- Joins an insulating link to a pair of crank plates on a breaker's switching shaft; the link swings on it at every operation.
- Datum: the middle of the link, along the pin.
- Link: 10 mm thick, hole 8.1 mm.
- Crank plates: 5 mm thick, centred at ±7.8 mm, holes 8.1 mm.
- Other links sweep past outside, with their faces at ±10.6 mm. Nothing may touch them.
- A 2 mm spring pin crosses the crank plate at +7.8 mm, its axis 3.55 mm from this pin's axis. It is there to hold the pin endways.
- Load: about 650 N from the link. Greased once, for life.
- Quantity: 4,000 a year.

Heads or clips would stand in the way of the passing links, so the pin is plain and 20.4 mm long. Its ends lie 0.1 mm inside the crank plates' outer faces.

The spring pin holds it in a groove at +7.8 mm. I make the groove half-round, 1.5 mm in radius, because a square corner could crack in the quench. It lets the pin shift by 0.2 to 0.3 mm, so an end reaches 10.5 mm at most and stays clear of 10.6.

The diameter is 8 mm, which runs in the 8.1 mm holes. Bending is small: 325 N × 5.3 mm / 50 mm³ = 34 MPa. In the groove 5 mm remain, and the shear there is 325/19.6 = 17 MPa. Wear decides the material, then, not strength: 42CrMo4, turned, hardened to 48 HRC and ground. Oil protects it until it is greased.

CAD program (build123d, mm):

```python
"""Middle pin. It lies flush with the cranks, as the upper links pass over its ends; the keeper pin lies in its cove."""

from build123d import *

PLAY = 0.1  # play of a running pin
CRANK_T = 5
CRANK_Y = 7.8
KEEPER_COVE = 1.5
CUT = Mode.SUBTRACT


def outline(*corners, r=0):
    """A polygon through (u, v) or (u, v, radius) corners; r rounds those that name no radius."""
    face = Face(Wire.make_polygon([c[:2] for c in corners]))
    for c in corners:
        if radius := (c[2] if len(c) > 2 else r):
            face = face.fillet_2d(radius, [face.vertices().sort_by_distance((*c[:2], 0))[0]])
    return face


def steps(start, *sections, bore=0.0, lead=0.3):
    """A turned body along z from start, through (diameter, end) sections, with a lead-in at both ends."""
    points, z = [], start
    for d, end in sections:
        points += [(d / 2, z), (d / 2, end)]
        z = end
    if lead:
        (r0, _), (r1, _) = points[0], points[-1]
        points = [(r0 - lead, start), (r0, start + lead), *points[1:-1], (r1, z - lead), (r1 - lead, z)]
    revolve(Plane.XZ * outline((bore / 2, start), *points, (bore / 2, z)), Axis.Z)


def coves(d, r, *middles):
    """Half-round grooves in a pin of diameter d; they leave no corner to crack in the quench."""
    with Locations(*[(0, 0, z) for z in middles]):
        Torus(d / 2, r, mode=CUT)


end = CRANK_Y + CRANK_T / 2 - PLAY
with BuildPart() as pin:
    steps(-end, (8, end))
    coves(8, KEEPER_COVE, CRANK_Y)

result = pin.part
```
